The nose closes the front of a demolition machine's body. Datum: slew axis and ground; x forward, z up.

- It follows the side covers, which end at x = 278, with a 3 mm gap and continues their shape: 770 mm wide, top at z = 612, sloped shoulders, and a band 9 mm proud between z = 399 and 482.
- The lower edge is at z = 327 and open.
- Inside, an oil filter reaches x = 508, up to z = 478; the electric motor x = 575, up to z = 485; its terminal box x = 370, up to z = 545; and the oil tank x = 420, up to z = 584. A steel strip under the top's rear edge reaches x = 297, up to z = 606.5.
- Outside, the chassis' end plate stands at x = 645, up to z = 348, leg pins end at x = 653, and the turret turns above z = 620.
- Two steel clips are fixed inside the side walls at x = 304, z = 343 to 395, and need flat wall.
- It must lift off by hand once unbolted, and shrug off small rubble, rain and oil.
- 100 a year.

At a hundred a year an injection mould of this size never pays back, and hand-laid laminate costs hours each. I vacuum-form it from PC-ABS, tough enough for knocks, with a 4 mm wall, and trim the rear and lower edges.

Forming decides the shape. The piece leaves its tool along x, so everything must narrow forward: each side comes in 18 mm over 345, which is 3°, and the top curves down to the front at x = 625. The band runs along x, so it doesn't lock; it ends at x = 480 in a slant. Outer edges are rounded to 10 mm, since sheet thins in sharp corners.

Two panels, 200 × 78 mm and 4 deep, are sunk into the front, which would otherwise drum as a flat sheet. The flanks below the band stay flat for the clips, which are bonded on, so no screw shows or tears out.

The part in build123d (millimetres):

```python
"""Nose cover."""

import math
from collections import defaultdict, namedtuple
from functools import cache
from build123d import *

def polar(radius, angle, about=(0, 0)):
    return (about[0] + radius * math.cos(math.radians(angle)), about[1] + radius * math.sin(math.radians(angle)))


Lug = namedtuple("Lug", "centre radius")
SKIRT_Z = 327
BODY_HALF, DECK_Z, HUMP_Z, SHOULDER = 385, 612, 672, 44
NOSE_X, NOSE_SEAM, NOSE_TAPER, TAIL_X, BODY_CORNER = 625, 280, 18, -640, 130
TAIL_KNEE, TAIL_TAPER, LEAN = -330, 12, 3  # draft: of the tail in plan, and of the walls above the band in degrees
NOSE_CROWN = ((480, 576), (640, 507))
HUMP_X, SCOOP_R = -525, 508
BAND_Z, BAND_PROUD, BAND_END, BAND_END_ANGLE = (399, 413, 460, 482), 9, 480, 35
VISOR_HALF, VISOR_Z, VISOR_X = 125, 700, -590
COVER_WALL, COVER_EDGE, SEAM = 4, 10, 2
NOSE_PANEL, NOSE_PANEL_AT = (200, 78), (110, 450)
UP = (Align.CENTER, Align.CENTER, Align.MIN)
SIDE = Plane.XZ  # the side view: its z points at the right-hand side of the machine


def outline(nodes):
    """The face inside corners, rounded corners and lugs, joined by tangent lines."""
    circles = [(Vector(n.centre), n.radius) if isinstance(n, Lug) else (Vector(n[:2]), 0) for n in nodes]
    tangents = []
    for (a, ra), (b, rb) in zip(circles, circles[1:] + circles[:1]):
        way = (b - a).normalized().rotate(Axis.Z, -math.degrees(math.asin((rb - ra) / (b - a).length)))
        out = Vector(way.Y, -way.X)
        tangents.append((a + out * ra, b + out * rb, way))
    turns = []
    for k, node in enumerate(nodes):
        (_, arrive, before), (leave, _, after) = tangents[k - 1], tangents[k]
        if isinstance(node, Lug):
            sweep = math.degrees(math.atan2(before.cross(after).Z, before.dot(after))) % 360
            turns.append((arrive, circles[k][0] + (arrive - circles[k][0]).rotate(Axis.Z, sweep / 2), leave))
        elif len(node) == 3:
            half = math.radians(before.get_angle(after)) / 2
            run = node[2] * math.tan(half)
            turns.append((arrive - before * run, arrive + (after - before).normalized() * node[2] * (1 / math.cos(half) - 1), arrive + after * run))
        else:
            turns.append((arrive,))
    edges = []
    for turn, following in zip(turns, turns[1:] + turns[:1]):
        if len(turn) == 3:
            edges.append(Edge.make_three_point_arc(*turn))
        edges.append(Edge.make_line(turn[-1], following[0]))
    face = Face(Wire(edges))
    return face if face.normal_at().Z > 0 else -face


def pad(face, start, end, plane=Plane.XY, mode=Mode.ADD):
    """Extrudes a face between two heights over a plane."""
    extrude(plane.offset(start) * face, amount=end - start, dir=plane.z_dir, mode=mode)


def trim(face, plane=Plane.XY):
    """Keeps what lies inside a face, seen square to a plane."""
    pad(face, -2000, 2000, plane, Mode.INTERSECT)


def rounds(d, start, end, at=((0, 0),), plane=Plane.XY, mode=Mode.ADD):
    """Round bosses between two heights over a plane."""
    with BuildSketch() as circles:
        with Locations(*at):
            Circle(d / 2)
    pad(circles.sketch, start, end, plane, mode)


def holes(d, at=((0, 0),), start=-2000, end=2000, plane=Plane.XY):
    """Holes square to a plane, right through unless two heights are given."""
    rounds(d, start, end, at, plane, Mode.SUBTRACT)


def window(x, y, radius=0):
    """A rectangle from x[0] to x[1] and from y[0] to y[1]."""
    return outline([(x[i], y[j]) + ((radius,) if radius else ()) for i, j in ((0, 0), (1, 0), (1, 1), (0, 1))])


def about(size, middle=0):
    return (middle - size / 2, middle + size / 2)


def body_plan(inset):
    half, waist = BODY_HALF - NOSE_TAPER, BODY_HALF - TAIL_TAPER
    side = [(NOSE_X, half, BODY_CORNER), (NOSE_SEAM, BODY_HALF), (TAIL_KNEE, BODY_HALF, BODY_CORNER), (TAIL_X, waist, BODY_CORNER)]
    plan = outline(side + [(p[0], -p[1], *p[2:]) for p in reversed(side)])
    return Face(plan.outer_wire().offset_2d(-inset, kind=Kind.INTERSECTION)) if inset else plan


def band_section(inset):
    """The raised band as (distance outside the wall, z), from 2 inside the wall."""
    low, under, over, high = BAND_Z
    lower, upper = (under - low) / BAND_PROUD, (high - over) / BAND_PROUD
    lift, drop = (inset * math.tan(math.atan2(1, slope) / 2) for slope in (lower, upper))
    return [(-2 - inset, low - 2 * lower + lift), (BAND_PROUD - inset, under + lift), (BAND_PROUD - inset, over - drop), (-2 - inset, high + 2 * upper - drop)]


def creases(part):
    """The edges above the band where two faces meet at an angle."""
    faces = defaultdict(list)
    for face in part.faces():
        for edge in face.edges():
            faces[edge].append(face)
    return [e for e, pair in faces.items() if len(pair) == 2 and (e @ 0.5).Z > BAND_Z[3] and pair[0].normal_at(e @ 0.5).get_angle(pair[1].normal_at(e @ 0.5)) > 5]


@cache
def hull(inset=0, low=SKIRT_Z):
    """The body as one solid; with an inset, the room inside its covers."""
    diagonal, section, waist = inset * math.sqrt(2), band_section(inset), BAND_Z[3]
    with BuildPart() as walls:
        pad(body_plan(inset), low, waist)
        extrude(Plane.XY.offset(waist) * body_plan(inset), amount=VISOR_Z + 20 - waist, dir=(0, 0, 1), taper=LEAN)
    with BuildPart() as hump:
        add(walls.part)
        trim(window((TAIL_X - 10, 0), (waist + 50, HUMP_Z - inset)), SIDE)
        split(bisect_by=Plane((HUMP_X, 0, HUMP_Z), z_dir=(1, 0, 1)).offset(-inset), keep=Keep.BOTTOM)
        with Locations((0, 0, DECK_Z - 20)):
            Cone(SCOOP_R - 20 + diagonal, SCOOP_R + 80 + diagonal, 100, align=UP, mode=Mode.SUBTRACT)  # clears the turret's swing
        holes(2 * (SCOOP_R - 20 + diagonal))
        fillet([e for e in creases(hump.part) if (e @ 0.5).Z > DECK_Z - 19 or abs((e @ 0.5).Y) > 350 and (e @ 0.5).Z > waist + 51], COVER_EDGE - inset)
    with BuildPart() as visor:
        front = VISOR_X + 16 - 1.8 * inset
        pad(outline([(TAIL_X, HUMP_Z - 40), (front, HUMP_Z - 40), (front, HUMP_Z - 9), (TAIL_X, VISOR_Z + 7 - 1.2 * inset)]), -BODY_HALF, BODY_HALF, SIDE)
        side = [(VISOR_HALF - diagonal + drop, HUMP_Z - drop) for drop in (50, -50)]
        trim(outline(side + [(-y, z) for y, z in reversed(side)]), Plane.YZ)
        add(walls.part, mode=Mode.INTERSECT)
        fillet([e for e in visor.edges() if e.bounding_box().max.Z > HUMP_Z], COVER_EDGE - 2 - inset)
    with BuildPart() as band:
        with BuildLine():
            side = [(NOSE_SEAM, BODY_HALF), (TAIL_KNEE, BODY_HALF), (TAIL_X, BODY_HALF - TAIL_TAPER)]
            FilletPolyline(*side, *((x, -y) for x, y in reversed(side)), radius=BODY_CORNER)
        sweep(Plane.YZ.offset(NOSE_SEAM) * outline([(BODY_HALF + out, z) + (COVER_EDGE - inset,) * (out > 0) for out, z in section]))
    with BuildPart() as band_end:
        flank = Plane((NOSE_SEAM, -BODY_HALF, 0), x_dir=(NOSE_X - NOSE_SEAM, NOSE_TAPER, 0), z_dir=(NOSE_TAPER, NOSE_SEAM - NOSE_X, 0))
        slant, levels = math.radians(BAND_END_ANGLE), []
        for (out, under), (_, over) in ((section[0], section[3]), (section[1], section[2])):
            tip, knee = (BAND_END - NOSE_SEAM - (waist - over) / math.sin(slant) - (z - BAND_Z[0]) / math.tan(slant) for z in (under, over))
            levels.append(flank.offset(out) * outline([(-1, under), (tip, under + tip / 40), (knee, over, 140 - waist + over), (-1, over)]))
        loft(levels, ruled=True)
        fillet(band_end.faces().sort_by(Axis.Y)[0].edges().sort_by(Axis.X)[1:], COVER_EDGE - inset)
        mirror(about=Plane.XZ)
    with BuildPart() as body:
        add(walls.part)
        with BuildSketch(SIDE):
            with BuildLine():
                (x1, z1), (x2, z2) = NOSE_CROWN
                crown = ThreePointArc((NOSE_SEAM, DECK_Z - inset), polar(-inset, 73, (x1, z1)), polar(-inset, 60, (x2, z2)))
                Polyline(crown @ 1, (x2, low), (TAIL_X - 10, low), (TAIL_X - 10, DECK_Z - inset), crown @ 0)
            make_face()
        extrude(amount=BODY_HALF + 10, both=True, mode=Mode.INTERSECT)
        ridge = BODY_HALF + DECK_Z - SHOULDER - diagonal
        trim(outline([(ridge - low, low), (0, ridge), (low - ridge, low)]), Plane.YZ)
        for hand in (1, -1):  # the shoulders narrow with the nose
            split(bisect_by=Plane((NOSE_SEAM - 20, 0, ridge), z_dir=(0.028, hand, 1)), keep=Keep.BOTTOM)
        fillet(creases(body.part), COVER_EDGE - inset)
        add([hump.part, visor.part, band.part, band_end.part])
        shift = inset * math.tan(math.atan(1 / 3.5) / 2)
        for y in (-NOSE_PANEL_AT[0], NOSE_PANEL_AT[0]):  # two sunk panels in the nose
            loft([Plane.YZ.offset(NOSE_X - inset + out) * window(about(NOSE_PANEL[0] + 2 * (3.5 * out + shift), y), about(NOSE_PANEL[1] + 2 * (3.5 * out + shift), NOSE_PANEL_AT[1]), 24 + 3.5 * out + shift)
                  for out in (1, -4)], ruled=True, mode=Mode.SUBTRACT)
    return body.part


@cache
def body_shell():
    with BuildPart() as shell:
        add(hull())
        add(hull(COVER_WALL, SKIRT_Z - 20), mode=Mode.SUBTRACT)
    return shell.part


with BuildPart() as cover:
    add(body_shell())
    split(bisect_by=Plane.YZ.offset(NOSE_SEAM + SEAM / 2), keep=Keep.TOP)

result = cover.part
```
